This part holds a laptop's front edge on a field robot's deck, and the foot of a brace. Zero is the middle of the deck's front top edge, y to the rear. The laptop slides in sideways: front edge at y = 3, underside at z = 4, top at z = 34 mm, with a 5 mm foam pad above it; its feet, 2 mm high, begin at y = 27 mm and must pass behind the ledge. The deck has screw holes at x = ±66, y = 19 mm. In front stands a bar with its top at z = 24.5 mm, holes there at x = ±62, y = -7 mm, ends at x = ±92 mm, and screw holes in these at y = -8, z = 0 mm. The brace, a 10 mm tube, starts at y = -15, z = 31 mm, leans back 27°, has an M3 cross hole 15 mm up, and goes in from the front. The laptop may be thrown forward with 100 N; the brace pushes with 33 N. Two a year, outdoors.

Ledge, lip, end cheeks and a sloping fork in one piece are a job for powder-printed PA12 at this number.

The section follows the laptop: a 4 mm ledge under its first 21 mm, a wall in front, and a 3 mm lip that reaches 11 mm over it at z = 38.7 mm, which squeezes the foam by 0.3 mm. The ledge's ends are chamfered, so the laptop rides up as it slides in. The deck screws are countersunk 0.4 mm below the ledge's face, where they can't scratch it.

The thrown laptop pushes on this wall, which leans on the bar. The two deck screws alone would take 50 N each; two more in the bar's top and two through the cheeks help.

The brace lies in a groove that is open to the front, between cheeks about 3 mm thick. A bolt crosses it, and a hexagonal pocket holds the nut. The front also has two long recesses, and an eye for a strap near each end.

CAD program (CadQuery, mm):

```python
"""Clamp rail. The brief's zero lies at x = 0, y = -155, z = 258 here."""

import math
import cadquery as cq

M3_CLEAR = 3.4
TAPPING_CLEAR = 3.2
FRAME_TOP = 198
SHEET_T = 1.5
BOX_L = 310
BOX_H = 58
DECK_T = 2
DECK_Z = FRAME_TOP + BOX_H + DECK_T
DECK_SCREW_X, DECK_SCREW_Y = 66, -136
LAPTOP_L = 256
LAPTOP_AT = (10, -24)
LAPTOP_FEET = 2
LAPTOP_H = 32
LAPTOP_FRONT = LAPTOP_AT[1] - LAPTOP_L / 2
LEDGE_T = 4
FRONT_LEDGE = 21
LAPTOP_Z = DECK_Z + LEDGE_T - LAPTOP_FEET
SUNK = 0.4  # screw heads under the front ledge's face
PAD_T = 5
GUIDE_SQUEEZE = 0.3
LIP_Z, LIP_T, LIP_REACH = LAPTOP_Z + LAPTOP_H + PAD_T - GUIDE_SQUEEZE, 3, 11
BAR_W = 184
BAR_H = 44
BAR_Z = 237
BAR_CHEEK_T, BAR_CHEEK_L, BAR_CHEEK_SCREW = 2.5, 15, (-8, 21)
LID_SCREWS = [(-62, -7), (62, -7)]
RAIL_L, RAIL_Z = 18, BAR_Z + BAR_H + SHEET_T
BRACE_D = 10
BRACE_LEAN = 27
BRACE_BOLT_AT = 15
BRACE_FOOT = cq.Vector(0, -170, 289)
BRACE_WAY = cq.Vector(0, math.sin(math.radians(BRACE_LEAN)), math.cos(math.radians(BRACE_LEAN)))


def lever(workplane, a, radius_a, b, radius_b):
    """Two circles and the tangents between them."""
    way = math.atan2(b[1] - a[1], b[0] - a[0])
    turn = math.acos((radius_a - radius_b) / math.dist(a, b))

    def on(centre, radius, angle):
        return centre[0] + radius * math.cos(angle), centre[1] + radius * math.sin(angle)

    return (
        workplane.moveTo(*on(a, radius_a, way + turn))
        .threePointArc(on(a, radius_a, way + math.pi), on(a, radius_a, way - turn))
        .lineTo(*on(b, radius_b, way - turn))
        .threePointArc(on(b, radius_b, way), on(b, radius_b, way + turn))
        .close()
    )


def bar_cheek(side, y, z, top):
    """It reaches down over one end of the bar, and is screwed to it."""
    bottom = z - 5
    return (
        cq.Workplane("YZ", origin=(side * BAR_W / 2, 0, 0))
        .moveTo(y, (bottom + top) / 2)
        .rect(BAR_CHEEK_L, top - bottom)
        .moveTo(y, z)
        .circle(TAPPING_CLEAR / 2)
        .extrude(side * BAR_CHEEK_T)
    )


back, top, laptop = -BOX_L / 2, LIP_Z + LIP_T, LAPTOP_FRONT
front, bolt = back - RAIL_L, BRACE_FOOT + BRACE_WAY * BRACE_BOLT_AT

ledge = [
    (back, RAIL_Z),
    (back, DECK_Z),
    (laptop + FRONT_LEDGE, DECK_Z),
    (laptop + FRONT_LEDGE, DECK_Z + LEDGE_T),
    (laptop, DECK_Z + LEDGE_T),
]  # screwed through the deck
rail = (
    cq.Workplane("YZ")
    .polyline(
        [
            (front, RAIL_Z),
            *ledge,
            (laptop, LIP_Z),
            (laptop + LIP_REACH, LIP_Z),
            (laptop + LIP_REACH, top),
            (front, top),
        ]
    )
    .close()
    .extrude(BAR_W / 2, both=True)
)
rail = (
    rail.edges("|Y")
    .filter(lambda e: abs(e.Center().z - DECK_Z - LEDGE_T) < 0.01)
    .chamfer(1.5)
)
rail = rail.edges("|X").edges(">Z").fillet(0.8)

for side in (-1, 1):
    rail = rail.union(
        bar_cheek(side, back + BAR_CHEEK_SCREW[0], BAR_Z + BAR_CHEEK_SCREW[1], top - 1)
    )

deck_screws = [(-DECK_SCREW_X, DECK_SCREW_Y), (DECK_SCREW_X, DECK_SCREW_Y)]
rail = (
    rail.copyWorkplane(cq.Workplane("XY", origin=(0, 0, DECK_Z + LEDGE_T)))
    .pushPoints(deck_screws)
    .circle(3.4)
    .cutBlind(-SUNK)
    .copyWorkplane(cq.Workplane("XY", origin=(0, 0, DECK_Z + LEDGE_T - SUNK)))
    .pushPoints(deck_screws)
    .cskHole(M3_CLEAR, 6.8, 90)
)

front_face = cq.Workplane("XZ", origin=(0, front, 0))
eye_x = BAR_W / 2 - 5
for side in (-1, 1):
    # long recess
    rail = rail.cut(
        front_face.center(side * (12 + eye_x) / 2, (RAIL_Z + top) / 2)
        .rect(eye_x - 12, top - RAIL_Z - 6)
        .extrude(-6)
    )
    # eye for a strap
    rail = rail.union(
        lever(front_face, (side * eye_x, top - 5), 4.9, (side * eye_x, top + 1), 4.5).extrude(-4)
    )
    rail = rail.cut(front_face.center(side * eye_x, top + 1.5).circle(2).extrude(-4))

# fork for the brace
cheek = BRACE_D / 2 + 3
rail = rail.union(
    lever(
        cq.Workplane("YZ"), (BRACE_FOOT.y + 1, RAIL_Z + 8), 7.5, (bolt.y, bolt.z), 5
    ).extrude(cheek, both=True)
)

# The brace's bed, open to the front
rail = rail.cut(
    cq.Workplane(cq.Plane(BRACE_FOOT.toTuple(), (1, 0, 0), BRACE_WAY.toTuple()))
    .center(0, -15)
    .slot2D(30 + BRACE_D + 0.2, BRACE_D + 0.2, 90)
    .extrude(30)
)

bolt_plane = cq.Workplane("YZ", origin=bolt.toTuple())
rail = (
    rail.cut(bolt_plane.circle((M3_CLEAR - 0.2) / 2).extrude(9, both=True))
    .cut(bolt_plane.workplane(offset=cheek).circle(7.5 / 2).extrude(34 - cheek))
    .union(bolt_plane.workplane(offset=-cheek).circle(9.6 / 2).extrude(-3))
    .cut(
        bolt_plane.workplane(offset=-cheek)
        .polygon(6, 2 * 2.85 / math.cos(math.pi / 6))  # holds the nut
        .extrude(-12)
    )
)

rail = (
    rail.copyWorkplane(cq.Workplane("XY", origin=(0, 0, top)))
    .pushPoints([(x, back + y) for x, y in LID_SCREWS])
    .cboreHole(TAPPING_CLEAR, 6.4, top - RAIL_Z - 5)
)

result = rail
```
